A small angle sensor sits in each hip and knee of a walking frame, in a pocket that opens toward the wearer's leg. Design the lid. Datum: the joint's axis at the floor of the lid's recess.

- Recess: 58 mm across, 1.5 deep, in an aluminium housing.
- To be covered: a 30 mm round room, and an 8 mm wide notch for the sensor's lead that reaches 28.5 mm from the axis.
- Three M3 threads, 6.5 deep, on a 19.5 mm radius, 120° apart.
- The wearer's clothes and straps rub over it, so nothing may catch, and it may stand at most 2.5 mm proud of the housing.
- It comes off for service.
- Eight a year.

The lead's notch reaches 28.5 mm from the axis, so the lid has to fill nearly the whole recess. At 57.8 mm across it drops in with 0.1 mm all round and still overlaps the notch's end by 0.4. Its inner chamfer stops 0.1 short of that end, so the lid is a cover there and no seal.

Clothes rub over it, so the screws are countersunk M3. Their countersinks are 1.7 mm deep. In a 3 mm disc that leaves 1.3 mm of metal under the heads, and the lid stands 1.5 mm proud. Both rims have a 0.5 mm chamfer: the outer one keeps straps from catching, the inner one clears the recess's corner.

It is a plain disc, turned on the end of a 7075-T6 bar, parted off, faced, drilled and countersunk.

CAD program (CadQuery, mm):

```python
"""Sensor cap."""

import cadquery as cq

LEAD = 0.5  # lead-in chamfer
CLEAR = {2.5: 2.7, 3: 3.4, 4: 4.5, 5: 5.5, 6: 6.6}  # ISO 273
SUNK_HEAD = 2.24  # ISO 10642 head, in diameters
CAP_D = 58
CAP_T = 3
CAP_PLAY = 0.2
CAP_SCREW_R = 19.5

cap = (
    cq.Workplane("XY")
    .circle((CAP_D - CAP_PLAY) / 2)
    .extrude(CAP_T)
    .edges("%CIRCLE")
    .chamfer(LEAD)
    .faces(">Z")
    .workplane(origin=(0, 0, CAP_T))
    .polarArray(CAP_SCREW_R, 90, 360, 3)
    .cskHole(CLEAR[3], SUNK_HEAD * 3, 90)
)

result = cap
```
